Dark pane in the nose of a small electric vehicle. It covers the head lamps and a radar, and should look like one plain surface when the lamps are off.

Datum: the pane's centre; in mm.
- Frame: a plastic bezel in front, with an opening of 674 x 178 and 42 mm corners; the pane is bonded behind it.
- Lamps: six upright white light-diffusing bars, 5 thick and 29.8 wide with round ends, bonded in flush with the back. Lengths 88.8, 112.8 and 137.8, at 208, 253 and 298 to each side.
- Four bonding bosses with 20 mm bases on the back, 140 to each side and 65 up and down.
- The radar looks out through the centre, 60 GHz.
- Sun, rain, washing, -20 to 50 °C.
- 100 a year.

The radar rules out metal, and the pane must hide what lies behind it, so it is smoked acrylic, which also stands up to sunlight. Flat extruded sheet of 3 mm, laser cut, needs no tool and leaves the edges smooth. The laser also leaves stress in them, from which adhesive and cleaners start fine cracks, so the cut pane is annealed at 80 °C before anything is bonded to it.

The radar sets the thickness. At 60 GHz a half wave in acrylic (refractive index 1.61) is 5.0 / (2 x 1.61) = 1.55 mm, and a pane passes most at a whole number of half waves. 3 mm is 1.9 of them and reflects about 1% of the power; 4 mm is 2.6 and would reflect about 19%. Extruded sheet holds its thickness to 5%, and at 2.85 mm still reflects only about 6%; cast sheet can be 0.7 mm too thin, and would then reflect about 20%.

The outline is 680 x 184 with 45 mm corners: 3 mm larger all round than the bezel's opening, as a ledge for the adhesive. That ledge is narrow, so the bond must be continuous.

Six slots with round ends take the diffusing bars, with 0.1 mm all round for the adhesive. Light thus leaves through clear openings, while the dark sheet between them stays black. White bars 5 thick would stand 2 mm proud of the 3 mm pane and show as six raised stripes when the lamps are off, and the pane would miss the plain surface asked for. The lamps' designer is therefore asked for bars 3 mm thick, like the sheet, and of diffusing acrylic that looks black unlit and white lit. It passes less light than white, which the lamps must make up. The model below leaves out the bars. Webs of 15 mm remain between the slots, and over 22 mm to the pane's edge, with no sharp inner corner to start a crack.

The pane has no screw holes, since acrylic tends to crack there; the bosses are bonded to its plain back.

The part in FreeCAD (millimetres):

```python
"""Fascia window. The origin is the centre of its back; y is up, z toward the front."""

import FreeCAD as App
import Part
from FreeCAD import Vector

BOTH = (1, -1)  # left, right
PANE, PANE_R, PANE_T, PANE_LAP = (674, 178), 42, 3, 6  # the thickness is close to two half waves of the radar
LAMP_X, LAMP_W, LAMP_PITCH, LAMP_H = 253, 30, 45, (89, 113, 138)


def rounded(w, h, r, t):
    """A plate with rounded corners, centred on the origin."""
    box = Part.makeBox(w, h, t, Vector(-w / 2, -h / 2, 0))
    return box.makeFillet(r, [e for e in box.Edges if e.BoundBox.ZLength > t / 2])


def stadium(length, width):
    """A slot along y."""
    r, s = width / 2, (length - width) / 2
    return Part.Face(Part.Wire([
        Part.LineSegment(Vector(r, -s, 0), Vector(r, s, 0)).toShape(),
        Part.Arc(Vector(r, s, 0), Vector(0, s + r, 0), Vector(-r, s, 0)).toShape(),
        Part.LineSegment(Vector(-r, s, 0), Vector(-r, -s, 0)).toShape(),
        Part.Arc(Vector(-r, -s, 0), Vector(0, -s - r, 0), Vector(r, -s, 0)).toShape(),
    ]))


LAMP_BARS = [(LAMP_X + (k - 1) * LAMP_PITCH, h) for k, h in enumerate(LAMP_H)]

pane = rounded(PANE[0] + PANE_LAP, PANE[1] + PANE_LAP, PANE_R + PANE_LAP / 2, PANE_T)
pane = pane.cut([stadium(h, LAMP_W).extrude(Vector(0, 0, PANE_T)).translated(Vector(s * x, 0, 0)) for x, h in LAMP_BARS for s in BOTH])

result = pane
Part.show(result)
```
